Both iron jaws of a small drill press vise need a hard face that grips flat work and round rods, lying or upright, with 3 kN. Each jaw has a milled seat 75 mm wide that reaches 21 mm above the slideways, with two M4 threads 48 mm apart, 11 mm above the ways and at least 7 mm deep. The bare seats open to 83 mm, and at least 65 mm must stay free between the faces. With two in each of 5,000 vises, 10,000 a year are needed, for use among oil and steel chips.

At 10,000 a year, the plate should come from stock with little cutting. Bright flat steel of 20 × 4 mm, sawn to 75 mm, already has the right height and thickness. It covers the seat from 1 mm above the ways to the top edge, and two plates leave 83 − 8 = 75 mm of opening.

A rod pressed with 3 kN touches along a line and would dent bare iron. The plate is C45 hardened to about 45 HRC, and blackened.

Two vees, 1.2 mm deep and 2.4 mm wide, give a rod two edges to lie against. One runs upright in the middle. The other runs lengthwise 3 mm below the top edge, where it stays clear of the screws.

The screw holes are countersunk to 9 mm, so the heads don't touch the work. The cone is 2.2 mm deep and leaves 1.8 mm of full plate under it.

CAD program (OpenSCAD, mm):

```openscad
// Jaw plate. Its back is z = 0; one vee along it and one across hold round work.
// The origin is midway between the screw holes, 11 mm above the ways; +y is up.

$fn = 96;

SIDES = [-1, 1];
CLEAR = 4.5;  // clearance hole, M4
JAW_HALF = 37.5;
JAW_PLATE_T = 4;
JAW_PLATE_H = 20;
JAW_VEE = 1.2;
JAW_VEE_H = 7;
JAW_SCREW_Y = 24;
JAW_SINK_D = 8.96;
eps = 0.01;

// A 90 degree groove in the front face, running along y.
module vee(length) {
    rotate([90, 0, 0])
        linear_extrude(length + 2 * eps, center = true)
            polygon([
                [-JAW_VEE - eps, JAW_PLATE_T + eps],
                [0, JAW_PLATE_T - JAW_VEE],
                [JAW_VEE + eps, JAW_PLATE_T + eps]
            ]);
}

// A through hole with a 90 degree countersink in the front face.
module screw_hole() {
    r = CLEAR / 2;
    sink_r = JAW_SINK_D / 2;
    rotate_extrude()
        polygon([
            [0, -eps],
            [r, -eps],
            [r, JAW_PLATE_T - (sink_r - r)],
            [sink_r + eps, JAW_PLATE_T + eps],
            [0, JAW_PLATE_T + eps]
        ]);
}

difference() {
    translate([-JAW_HALF, -JAW_PLATE_H / 2, 0])
        cube([2 * JAW_HALF, JAW_PLATE_H, JAW_PLATE_T]);
    vee(JAW_PLATE_H);
    translate([0, JAW_VEE_H, 0])
        rotate([0, 0, 90])
            vee(2 * JAW_HALF);
    for (s = SIDES)
        translate([s * JAW_SCREW_Y, 0, 0])
            screw_hole();
}
```
